Chips of glass and scraps of label must not reach the drain of a slide stainer. A strainer in the sump stops them and is lifted out by hand for washing.

Datum: the sump's ledge and axis.

- Seat: a recess 40 mm across and 2 mm deep, around a 34 mm bore.
- Flow: 5 L/min. A sensor stops the water when it stands 49.5 mm above the ledge.
- Hold back pieces larger than 3.5 mm.
- Access, with the tank above removed: an opening 143.5 mm up. Its edges lie 22.6 mm to the left of the axis, 41.6 mm in front and 23.6 mm behind.
- That tank's floor is 62 mm above the ledge when in place.
- A water pipe ends 25 mm to the right of the axis.
- Water with ethanol, xylene and stains; no tools.
- One per machine, 200 a year.

The strainer has to be found and gripped deep below the deck, so disc and handle are one piece. It is laser-cut from 1 mm stainless 316, bent once, tumbled to take off sharp edges and passivated.

The disc is 39.5 mm across, 0.25 mm clear of the recess all round. It has 34 holes of 3.2 mm, all over the open bore, with 273 mm² in total. At 5 L/min the water passes at 0.305 m/s and needs a head of about (0.305 / 0.6)² / (2 × 9.81) = 13 mm, well below the sensor's 49.5 mm.

The handle is a strip 8 mm wide that stands up at the left edge, away from the water pipe and still inside the access opening. It is 55 mm high, which leaves about 7 mm under the tank.

Beside the strip the disc is cut straight where the bend begins, so the handle folds without distorting the rim.

CAD program (OpenSCAD, mm):

```openscad
/* Strainer. */

$fn = 96;

WAX_T = 1;
STRAINER_SEAT = 40;

r = STRAINER_SEAT / 2 - 0.25;
pitch = 4.5;  // of the holes

function arc(centre, radius, from, to, steps = 24) =
    [for (i = [0:steps])
        let (a = from + (to - from) * i / steps)
        centre + radius * [cos(a), sin(a)]];

module disc() {
    linear_extrude(WAX_T)
        difference() {
            circle(r);
            translate([2.5 - 2 * r, -r])
                square([r, 2 * r]);
            for (x = [-3:3], y = [-3:3])
                if (norm([x, y]) * pitch < 15 && x * pitch > -13)
                    translate([x, y] * pitch)
                        circle(1.6);
        }
}

// Sheet folded up from the disc, with an inner bend radius of its thickness
module handle() {
    back = 0.5 - r;
    bend = [back + 2 * WAX_T, 2 * WAX_T];
    rotate([90, 0, 0])
        linear_extrude(8, center = true)
            polygon(concat(
                [[back, 55]],
                arc(bend, 2 * WAX_T, 180, 270),
                [[4 - r, 0], [4 - r, WAX_T]],
                arc(bend, WAX_T, 270, 180),
                [[back + WAX_T, 55]]
            ));
}

union() {
    disc();
    handle();  // its handle
}
```
